A sewing box stands on four legs with castors; this is the left-hand one. Datum: the centre of its foot, x toward the middle of the box.

- Castor: a plastic socket 9.5 mm across, with barbs of 9.7 mm, 30 mm long, above a flange 14 mm across. Its stem must be vertical. The wheel trails it by 11 mm.
- Top: a rail's level underside, 16 mm thick, 239 mm up and centred at x = 42.1 mm. Two 6.1 mm bores, 11 mm apart and 12 mm deep, follow the line from foot to top and take 6 x 30 mm dowels.
- Shelf: a cross rail 27 mm wide and 16 mm high butts against the inner face, centred 42 mm up on the same line. Its end has a 2.8 mm pilot, 30 mm deep, for a 4 x 45 mm countersunk screw.

A leg carries up to 65 N, plus knocks on carpet edges. 6,000 a year, for indoor use.

The line from foot to top leans 10°, so both ends are sawn at that angle to sit level. The castor bore is drilled square to the foot, not along the leg, or the castor would not swivel about a vertical axis.

That slanting bore sets the section. It is 9.5 mm across and 31 mm deep. In beech of 27 x 16 mm it keeps 3.25 mm of wood at each side, and 3.4 mm at its upper end, where it drifts toward one edge. The barbs bite into the wall of the bore.

The wood is amply strong: 65 N at 42 + 11 mm is 3.4 N·m, and over 16 x 27²/6 mm³ that gives 1.8 MPa. A knock on a carpet edge has a longer lever: 65 N sideways at the floor, 239 + 42 mm below the rail, is 18.3 N·m and adds 9.4 MPa. Beech breaks in bending at about 100 MPa.

The joint at the rail has less to spare, as only glue and dowels cross it. Both moments together, 21.7 N·m, prise the leg off about one edge, 8 and 19 mm from the dowels. The farther dowel then pulls with 21.7 / (0.019 + 0.008²/0.019) = 970 N, which is 4.3 MPa over the 6 x 12 mm glued into the rail. Wood glue in a close beech joint holds about 10 MPa. That leaves a factor of about 2, and only if the glue covers the dowels all round.

The screw hole for the cross rail is 4.2 mm, countersunk on the outer face, with 9 mm of wood between it and the castor bore. Two dowel bores, 19 mm deep, run along the leg from the top. A jig holds the angle for all of them.

The part in FreeCAD (millimetres):

```python
"""Leg left, drawn upright: z runs along the leg from the centre of its foot.

In place the leg leans 10° toward +x. Its outer face is on the -y side.
"""

from math import cos, radians, tan
import FreeCAD as App
import Part
from FreeCAD import Vector

box_z = 295
castor_h, splay = 42, 10
leg_w, leg_t, frame_r = 27, 16, 2
rail_h = 28
rail_lap = 14
rail_z = box_z + rail_lap - rail_h
leg_h = rail_z - castor_h
leg_l = leg_h / cos(radians(splay))
cross_z = 84
leg_screw_z = (cross_z - castor_h) / cos(radians(splay))
clear_4 = 4.2
head_4 = 8
pilot_extra = 1
dowel_l = 30
dowel_pitch = 11
dowel_hole = 6.1
dowel_in_rail = 12
dowel_offsets = (-dowel_pitch / 2, dowel_pitch / 2)
socket_seat = 9.5
socket_l = 30
hand = 1

slope = hand * tan(radians(splay))
rise = slope * leg_w / 2
dowel_depth = dowel_l - dowel_in_rail + pilot_extra

# leg with parallel, splayed ends
profile = Part.makePolygon([
    Vector(-leg_w / 2, -leg_t / 2, -rise),
    Vector(leg_w / 2, -leg_t / 2, rise),
    Vector(leg_w / 2, -leg_t / 2, leg_l + rise),
    Vector(-leg_w / 2, -leg_t / 2, leg_l - rise),
    Vector(-leg_w / 2, -leg_t / 2, -rise),
])
leg = Part.Face(profile).extrude(Vector(0, leg_t, 0))
long_edges = [e for e in leg.Edges if abs(e.tangentAt(e.FirstParameter).z) > 0.99]
leg = leg.makeFillet(frame_r, long_edges)

# castor socket, square to the foot
socket = Part.makeCylinder(
    socket_seat / 2, socket_l + pilot_extra, Vector(0, 0, 0), Vector(-slope, 0, 1)
)
leg = leg.cut(socket)

# dowel holes, open through the sloping top
for x in dowel_offsets:
    dowel = Part.makeCylinder(
        dowel_hole / 2, 2 * dowel_depth, Vector(x, 0, leg_l + x * slope - dowel_depth)
    )
    leg = leg.cut(dowel)

# countersunk screw hole
screw_pos = Vector(0, -leg_t / 2, leg_screw_z)
screw_dir = Vector(0, 1, 0)
shank = Part.makeCylinder(clear_4 / 2, leg_t, screw_pos, screw_dir)
head = Part.makeCone(head_4 / 2, 0, head_4 / 2, screw_pos, screw_dir)
result = leg.cut(shank.fuse(head))

Part.show(result)
```
